Under one arm of a turning wafer chuck, a sliding rod works the claw. Design the body that guides the rod and holds its spring. Heights count from the rod's axis, radii from the spindle's.

- Rod: 2.9 mm thick to radius 35.5, then 3.9 mm to 114.5, where the claw's carrier, 4.8 mm wide, begins; stroke 3 mm. Bushes: 4.5 mm outside x 5, and 5.5 x 4.
- Collar on the rod: 6.9 mm wide, 6 long, from -3 to +6. It stops at radius 79. Beyond it stands a spring, 5.4 mm across and 22 long.
- Hub: underside at 3.5, ending at radius 68.5; M1.6 screws at radius 30.5, 3.3 mm either side.
- Arm: underside at 8.5 from radius 69.5; M1.6 screw at 111.5.
- Sheet cover from below, 10 mm wide inside: M2 screws into both flanks at height 0, radii 26 and 40.
- Room: spindle neck to radius 17; beams at -6.5, rising to -5.3 at radius 115.

The spring gives up to 5.7 N; the claw tips the rod with 65 N mm. Clean room. 300 a year.

The claw's moment is best taken by bushes far apart. They sit at the two ends, 91 mm between centres, so each carries only 65 / 91 = 0.7 N.

A bore of that length would be hard to drill straight. The body is therefore a trough, milled from 6061-T6 bar: a groove 4.6 mm wide, open at the top, clears the rod, and only short bores need to line up. Hub and arm close most of it from above.

Collar and spring have a pocket 7 mm wide from radius 79 to 107, cut right through so that they drop in before the rod is pushed through them. Its inner wall is the claw's stop, its outer wall carries the spring, and its flanks keep the collar upright.

The top steps from 3.5 to 8.5 mm at radius 70, to meet both hub and arm. The underside lies at -3.5, which leaves about 1.8 mm over the beams at the outer end for the cover. Its long edges have 0.5 mm chamfers to clear the cover's bends.

The model, in CadQuery:

```python
"""Jaw housing. The trough under the grip arm that guides the jaw rod and holds its spring; z = 0 at its underside."""

import cadquery as cq

JAW_BUSH = (4.5, 3, 5)
NOSE_BUSH = (5.5, 4, 4)
JAW_Z = 160.5
COLLAR_Y, COLLAR_L, JAW_SPRING_L = 79, 6, 22
SPRING_WALL_Y = COLLAR_Y + COLLAR_L + JAW_SPRING_L
SPIDER_Z = 164
LONG_LOBE = 68.5
HOUSING_THREAD = (1.6, 4)
GRIP_ARM_NECK = LONG_LOBE + 1
GRIP_ARM_W = 10
GRIP_ARM_Z = 169
HOUSING_Y, HOUSING_END_Y, HOUSING_Z, HOUSING_SCREW_Y = 18.5, 114, 157, 111.5
HOUSING_W, HOUSING_STEP_Y, HOUSING_CHAMFER, HOUSING_NOSE_YS = GRIP_ARM_W, GRIP_ARM_NECK + 0.5, 0.5, (115, 118)
JAW_COVER_SCREWS = [(y, JAW_Z) for y in (26, 40)]  # (y, z)
HOUSING_SCREWS = [(-3.3, 30.5), (3.3, 30.5)]
ROD_SLOT_YS, ROD_SLOT_W, NOSE_WAY = (35.5, 74), 4.6, 4.2
COLLAR_ROOM_W = 7
CARRIER_ROOM_W = 8
CLAW_SCREW_Y = 136
PITCH = {1.6: 0.35, 2: 0.4, 2.5: 0.45, 3: 0.5, 4: 0.7, 6: 1}
CLEAR = {1.6: 1.8, 2: 2.4, 2.5: 2.9, 3: 3.4, 4: 4.5, 6: 6.6}


def block(width, ys, zs, r):
    """A box between limits; r rounds its upright edges."""
    return (
        cq.Workplane("XY", origin=(0, sum(ys) / 2, zs[0]))
        .rect(width, ys[1] - ys[0])
        .extrude(zs[1] - zs[0])
        .edges("|Z")
        .fillet(r)
    )


def bore(d, start, end):
    """A cylinder along the jaw rod's axis, between two y."""
    return cq.Workplane("XZ", origin=(0, end, axis)).circle(d / 2).extrude(end - start)


def tap(points, z, m, depth):
    """A blind thread; the tap drill runs two pitches further."""
    top = cq.Workplane("XY", origin=(0, 0, z)).pushPoints(points)
    thread = top.circle(m / 2).extrude(-depth)
    tap_drill = top.circle((m - PITCH[m]) / 2).extrude(-(depth + 2 * PITCH[m]), combine=False)
    return thread.union(tap_drill)


low, high, axis = SPIDER_Z - HOUSING_Z, GRIP_ARM_Z - HOUSING_Z, JAW_Z - HOUSING_Z
side = [(HOUSING_Y, 0), *zip(HOUSING_NOSE_YS, (0, high)), (HOUSING_STEP_Y, high), (HOUSING_STEP_Y, low), (HOUSING_Y, low)]

housing = (
    cq.Workplane("YZ")
    .polyline(side)
    .close()
    .extrude(HOUSING_W / 2, both=True)
    .edges("|Y")
    .edges("<Z")
    .chamfer(HOUSING_CHAMFER)  # room for the cover's bends
)

cover_screws = (
    cq.Workplane("YZ")
    .pushPoints([(y, z - HOUSING_Z) for y, z in JAW_COVER_SCREWS])
    .circle(2 / 2)
    .extrude(HOUSING_W, both=True)
)
rod_slot = (
    cq.Workplane("XY", origin=(0, sum(ROD_SLOT_YS) / 2, axis - ROD_SLOT_W / 2))
    .slot2D(ROD_SLOT_YS[1] - ROD_SLOT_YS[0] + ROD_SLOT_W, ROD_SLOT_W, 90)
    .extrude(high - axis + ROD_SLOT_W / 2)
)

housing = (
    housing.cut(cover_screws)
    .cut(tap(HOUSING_SCREWS, low, *HOUSING_THREAD))
    .cut(rod_slot)
    .cut(block(COLLAR_ROOM_W, (COLLAR_Y, SPRING_WALL_Y), (0, high), 1.5))  # the cover closes it from below
    .cut(block(CARRIER_ROOM_W, (HOUSING_END_Y, CLAW_SCREW_Y), (0, high), 1.5))
    .cut(bore(CLEAR[3], HOUSING_Y, ROD_SLOT_YS[0]))
    .cut(bore(NOSE_WAY, ROD_SLOT_YS[1], HOUSING_END_Y))
    .cut(bore(NOSE_BUSH[0], HOUSING_END_Y - NOSE_BUSH[2], HOUSING_END_Y))  # seats for the bushes
    .cut(bore(JAW_BUSH[0], HOUSING_Y, HOUSING_Y + JAW_BUSH[2]))
    .cut(tap([(0, HOUSING_SCREW_Y)], high, *HOUSING_THREAD))
)

result = housing
```
